Two of these plates stand either side of a pair of drumsticks and hold the wire on which the sticks turn. Datum: the wire's axis; sizes in mm.

- Wire: 2 thick, stainless, pushed in from the right through both plates. It must not turn or slide.
- Foot: on a panel 94.5 below the axis, against a block that reaches from 12 ahead to 6 behind and is 30 high. Its 2.2 screw lies 4 ahead and 72.5 below.
- A push rod 7 wide, with a round upper end, moves in the right plate's own plane. The centre of that end is 20 behind the axis when the stick is level. At 50° of lift it is 12.9 behind and 15.3 below. The rod hangs straight down from there.
- A lid closes 14.5 above the axis.
- Load: 15 N upward at the wire, 8 strokes a second.
- 20 a year; one shape for both sides.

The plate is tall and thin, is struck all day and has to grip a wire near its edge. Plywood suits this better than fibreboard, since its crossed plies resist splitting at the hole. I rout it 3 mm thick.

The rear edge follows the rod. A plate as wide as its head all the way down would foul the rod when the stick is raised. So the edge draws in from 11 mm behind the axis to 3 mm at a waist 24.5 mm below it, which leaves nearly 2 mm to the rod's end. A 20 mm radius eases the waist.

The wire's hole is 1.9 mm, a press fit for 2 mm, with a small countersink on the right face of each plate to lead the wire in. About 3 mm of wood stay above the hole: 15 N over two 3 x 3 mm shear faces is 0.8 MPa. The top ends 5.5 mm above the axis, clear of the lid. The foot matches the block's 18 mm and has a 2.6 mm screw hole.

The model, in build123d:

```python
"""Cheek, drawn lying: x to the back, y up, z to the right. About the pivot, on the left face.

The y and z of the constants are the whole machine's: y to the back, z up.
"""

from build123d import *

SMALL_CLEAR = 2.6
BOARD = 3  # thickness of the plate, and of the panel under it
LEVEL = 75  # underside of the panel on which the plate stands
BASE_TOP = LEVEL + BOARD
PIVOT_Y, PIVOT_Z = 169, 172.5
PIN_D = 2
LEAD_IN = 0.3
TOWER_Y, TOWER_H = (157, 175), 30
TOWER_SCREW = (165, 100)  # y, z
CHEEK_WAIST, CHEEK_HEAD, CHEEK_TOP = (172, 148), (180, 166), 178  # y, z
Z = Vector(0, 0, 1)


def facing(way, x=0, y=0, z=0):
    """A place whose z points that way."""
    return Plane((x, y, z), z_dir=way).location


def drill(way, points, d, depth=None, sink=None):
    """Holes in the face that looks that way."""
    with Locations(*[facing(way, *point) for point in points]):
        if sink:
            CounterSinkHole(d / 2, sink / 2, depth, counter_sink_angle=90)
        else:
            Hole(d / 2, depth)


def holes(points, d):
    """Round holes in a sketch."""
    with Locations(*points):
        Circle(d / 2, mode=Mode.SUBTRACT)


corners = [(TOWER_Y[0], BASE_TOP), (TOWER_Y[1], BASE_TOP), (TOWER_Y[1], BASE_TOP + TOWER_H), CHEEK_WAIST, CHEEK_HEAD, (CHEEK_HEAD[0], CHEEK_TOP - 3), (TOWER_Y[0], CHEEK_TOP)]
with BuildPart() as cheek:
    with BuildSketch() as outline:
        Polygon(*[(y - PIVOT_Y, z - PIVOT_Z) for y, z in corners], align=None)
        fillet(outline.vertices().sort_by_distance((CHEEK_WAIST[0] - PIVOT_Y, CHEEK_WAIST[1] - PIVOT_Z, 0))[0], 20)
        fillet(outline.vertices().sort_by(Axis.Y)[-2:], 1.5)
        holes([(TOWER_SCREW[0] - PIVOT_Y, TOWER_SCREW[1] - PIVOT_Z)], SMALL_CLEAR)
    extrude(amount=BOARD)
    drill(Z, [(0, 0, BOARD)], PIN_D - 0.1, sink=PIN_D + 2 * LEAD_IN)  # grips the pivot wire, which enters both cheeks from the right

result = cheek.part
```
